- Purpose: hold a small control console beside a wheelchair rider's left hand.
- Datum: the top face of a horizontal 20 mm square steel tube, at the point below the console's centre.
- Top: the console's clamp has a round socket, 19.3 mm bore and 26 mm deep. Its closed end is 291 mm above the datum. An M4 bolt crosses it 14 mm below that end.
- A 5 mm lead runs down from the console and has to be held along the way.
- Load: a 150 N level push on the highest button, 392 mm above the datum.
- Quantity: 1 a year. Indoor use.

The push on the top button decides the section: 150 N × 392 mm is 59 N m at the foot. A 19 × 2 mm round tube has a section modulus of 412 mm³, so the stress there is 143 MPa. Mild steel S235 takes that, and welds to the square tube below.

The 19 mm outside enters the 19.3 mm socket with a little play. Being round, it can be welded on at any angle, so that its cross hole turns the console toward the rider.

I saw the tube to 291 mm, so that its end meets the closed end of the socket and carries the console's weight. The bolt then only stops turning and lifting. Its 4.5 mm hole goes through both walls, 14 mm from the top, away from the highly stressed foot. The lead stays outside under cable ties, which saves cutting an opening there.

The model, in FreeCAD:

```python
"""Mast. It lies along x with its middle at the origin: the foot, which stands on the datum, is at x = -145.5, and the top at x = 145.5."""

import FreeCAD as App
import Part
from FreeCAD import Vector

CLEAR = {3: 3.4, 4: 4.5, 5: 5.5, 6: 6.6, 8: 9}  # clearance holes for metric screws
TUBE = 20
OUTRIGGER_Z = 401
MAST_D = 19
MAST_WALL = 2
CONSOLE_Z = 710
CLAMP = (44, 60, 8)
CLAMP_BOLT = 22
MAST_L = CONSOLE_Z - CLAMP[2] - OUTRIGGER_Z - TUBE / 2


def across(x, d, size):
    """A hole square through a tube at x; it enters from +z."""
    return Part.makeCylinder(d / 2, size, Vector(x, 0, size / 2), Vector(0, 0, -1))


MAST_HOLES = [across(MAST_L / 2 + CLAMP[2] - CLAMP_BOLT, CLEAR[4], MAST_D)]

d = MAST_D
wall = MAST_WALL
length = MAST_L
holes = MAST_HOLES

foot = Vector(-length / 2, 0, 0)
along = Vector(1, 0, 0)
tube = Part.makeCylinder(d / 2, length, foot, along)
tube = tube.cut(Part.makeCylinder(d / 2 - wall, length, foot, along))
# turn the seams to the side, clear of the holes
tube = tube.rotated(Vector(0, 0, 0), along, 90)
tube = tube.cut(holes)

result = tube
Part.show(result)
```
